Cutting height on a robot mower is set by a cross member that lifts the blade motor's cup. Measured from the cup's axis, it passes through 5.2 mm holes in both cup walls, whose faces lie at 38.9 and 41.9 mm. It then passes vertical slots in a fixed well, 5.3 mm wide at the foot and 6.1 mm at the top, and rests at both ends on a turning ring's ramps, between 46.7 and 50.2 mm. It slides along those ramps under about 25 N in all, and the slots take the motor's 0.3 Nm reaction through it. It is pushed in from one side after cup and ring are in place, and must then stay centred. The space is greased but can be damp. One per mower, 10,000 a year.

Because it is threaded in from the side, the part must be a plain bar without heads, held by something added afterwards. I turn it from 5 mm stainless 303, which machines freely and needs no plating in the damp.

Two grooves with a 4 mm root take clips just inside the cup's walls. One clip stops the bar in each direction, and both are reached from the open top of the cup.

Each end carries 12.5 N about 8 mm outside the middle of the cup's wall: 100 Nmm, or 16 MPa at the groove's root, so 5 mm is ample. The same diameter leaves 0.3 mm of play at the foot of the slots.

A length of 104 mm puts each end at 52 mm, 1.8 mm past the ramp, so the full ramp width carries it even when the bar shifts within its clips. Chamfers of 0.5 mm help it find the holes.

CAD program (build123d, mm):

```python
"""Lift rod."""

from build123d import *

LIFT_ROD = (5, 104)
ROD_GROOVE = (4, 37.6, 0.75)


def turned(profile, mode=Mode.ADD):
    """Revolves the (radius, z) points about z."""
    revolve(Face(Wire.make_polygon([(r, 0, z) for r, z in profile])), Axis.Z, mode=mode)


def rod_profile():
    """From one end to the other, with a groove for a clip inside each wall of the cup."""
    (r, half), (root, inner, wide) = (size / 2 for size in LIFT_ROD), ROD_GROOVE
    end = [(r - 0.5, half), (r, half - 0.5), (r, inner + wide), (root / 2, inner + wide), (root / 2, inner), (r, inner)]
    return [*end, *((radius, -z) for radius, z in reversed(end))]


with BuildPart() as bar:
    turned([(0, LIFT_ROD[1] / 2), *rod_profile(), (0, -LIFT_ROD[1] / 2)])

result = bar.part
```
